A small lamp lights a wafer from above, through a hole in a microscope's arm. Design the tube that holds lamp and lens.

The arm is 26 mm thick. Its hole is 30 mm across and tilted 28° from the vertical; the tube's front end sits level with the arm's underside, 160 mm from the wafer. An M4 set screw in the arm's side grips the tube there, 15 mm from its front end. On top of the arm, a microscope housing 51 mm high ends 26 mm in front of the point where the hole's axis comes out.

Inside go:

- a condenser lens at the front, 25 mm across, 2 mm thick at the edge;
- an LED spot lamp of 12 V and 2.5 W, 35 mm across and 32 mm long, on a socket 9 mm high;
- at the rear, a removable cap that carries the socket and will be made to suit.

The lamp is changed from the rear. The tube may get warm but not hot to the touch. Build 40 a year for a room at up to 28 °C.

All the contents are round, so this is a turned part. Aluminium 6061 carries the lamp's heat outward, and black anodising keeps stray light down. With 2.5 W over about 0.0145 m² of body, at 10 W/m²K, the surface runs some 17 K above the room.

The lamp needs a fatter body than the arm's hole allows, so the front is a snout of 29.95 mm, 46 mm long. Tilted at 28°, that length lifts the 56 mm body about 2 mm clear of the arm's top, and some 9 mm behind the housing.

The rear bore is 38 mm across and 70 mm deep: room for the 35 mm lamp, its socket and the cap's plug. A 22 mm bore leads the light forward to a seat 25.1 mm across and 4 mm deep, where the lens is cemented.

The body tapers to 47 mm at the rear, which still leaves a 4.5 mm wall. There an M4 set screw, 8 mm from the end, holds the cap, so a lamp change takes one screw.

The model, in FreeCAD:

```python
"""Lamp house."""

import FreeCAD as App
import Part
from FreeCAD import Vector

LAMP_SNOUT = 46
LAMP_L = 135
LAMP_ROOM = 70
SNOUT_D = 30
CAP_DEEP = 16


def turned(*outline):
    """A piece revolved about z from (diameter, z) points."""
    points = [Vector(d / 2, 0, z) for d, z in outline]
    profile = Part.Face(Part.makePolygon(points + points[:1]))
    return profile.revolve(Vector(0, 0, 0), Vector(0, 0, 1), 360)


d = SNOUT_D - 0.05
outside = [(d, 0), (d, LAMP_SNOUT), (54, LAMP_SNOUT), (56, LAMP_SNOUT + 1), (56, LAMP_SNOUT + 25), (47, LAMP_L)]
house = turned(*outside, (38, LAMP_L), (38, LAMP_L - LAMP_ROOM), (22, LAMP_L - LAMP_ROOM), (22, 4), (25.1, 4), (25.1, 0))
house = house.cut(Part.makeCylinder(4 / 2, 30, Vector(0, 0, LAMP_L - CAP_DEEP / 2), Vector(0, 1, 0)))

result = house
Part.show(result)
```
